Each channel of a 96-channel pipettor ends in one of these. It carries a disposable tip and passes air between tip and cylinder.

Heights count down from the underside of the cylinder block:

- The block's air hole is 4.3 mm across. An O-ring, 4.8 × 1, seals round the joint and needs about 20 % squeeze.
- A retaining plate below the block has a seat 7.3 mm across and 2 deep, then a 5 mm hole through to 6 deep.
- The tip's mouth stands at 16. Inside it is 5 mm across and narrows at a 2.5° half angle for 8 mm.
- The tip must seat airtight and straight with about 10 N, and come off with a similar push.
- The seating force must not rest on the O-ring.
- Contact with reagent vapour and alcohol.
- 19,200 a year.

A turned part in 303 stainless suits this: it is round throughout, cuts freely and resists the vapour.

The top is a spigot, 4.8 mm across and 0.8 high. It centres the O-ring and squeezes its 1 mm cord by 20 %. Its end stands metal to metal on the block, so the 10 N bypasses the rubber. The flange below, 7.2 × 1.2 mm, fills the rest of the seat.

The nose touches the tip on two bands only, each 0.7 mm long, starting 1.4 and 6.3 mm inside the mouth. Both follow the tip's taper with 0.01 mm of radial interference. Their spacing keeps the tip straight, and the short contact keeps the seating force low. Between them the nose is relieved to 4.1 mm.

The bore is 3 mm for the first 12 mm and 1.6 mm beyond. One small drill right through would go nearly 15 diameters deep; this way it goes about 7.

CAD program (CadQuery, mm):

```python
"""Nozzle."""

import math
import cadquery as cq

TIP_BORE = 5
TIP_TAPER = 2.5
POINT = 1 / math.tan(math.radians(59))  # length of a drill's point over its radius
NOZZLE_PLATE_Z = 183
NOZZLE_PLATE_T = 6
BLOCK_Z = NOZZLE_PLATE_Z + NOZZLE_PLATE_T
SPIGOT_D = 4.8
SPIGOT_H = 0.8
NOZZLE_FLANGE_D = 7.2
NOZZLE_SEAT = 2
NOZZLE_D, NOZZLE_PLAY, NOZZLE_L, NOZZLE_BORE, NOZZLE_THROAT, NOZZLE_STEP = 5, 0.03, 23.5, 3, 1.6, 12
TIP_Z, TIP_GRIP, NOZZLE_WAIST = 173, 0.01, 4.1
NOZZLE_BANDS = ((1.4, 2.1), (6.3, 7))  # where the nozzle touches the tip, from the tip's mouth; so narrow that 10 N a tip seats it fully


def tip_seat(depth):
    """The radius inside a tip, so far under its mouth."""
    return TIP_BORE / 2 - depth * math.tan(math.radians(TIP_TAPER))


def nozzle_outside():
    """(radius, z) from the end that enters the tip up to the flange."""
    mouth, shank, waist, ramp = TIP_Z - BLOCK_Z, (NOZZLE_D - NOZZLE_PLAY) / 2, NOZZLE_WAIST / 2, 0.9
    profile = [(waist - 0.25, -NOZZLE_L)]
    for upper, lower in reversed(NOZZLE_BANDS):
        profile += [(waist, mouth - lower - ramp)] * (len(profile) > 1) + [(tip_seat(d) + TIP_GRIP, mouth - d) for d in (lower, upper)] + [(waist, mouth - upper + ramp)]
    return profile + [(waist, mouth + 1.5), (shank, mouth + 1.5), (shank, -NOZZLE_SEAT), (NOZZLE_FLANGE_D / 2, -NOZZLE_SEAT)]


step = -NOZZLE_STEP - POINT * (NOZZLE_BORE - NOZZLE_THROAT) / 2
nozzle = (
    cq.Workplane("XZ")
    .polyline([
        *nozzle_outside(), (NOZZLE_FLANGE_D / 2, -SPIGOT_H), (SPIGOT_D / 2, -SPIGOT_H), (SPIGOT_D / 2, 0), (NOZZLE_BORE / 2, 0), (NOZZLE_BORE / 2, -NOZZLE_STEP),
        (NOZZLE_THROAT / 2, step), (NOZZLE_THROAT / 2, -NOZZLE_L),
    ])
    .close()
    .revolve(360, (0, 0, 0), (0, 1, 0))
)

result = nozzle
```
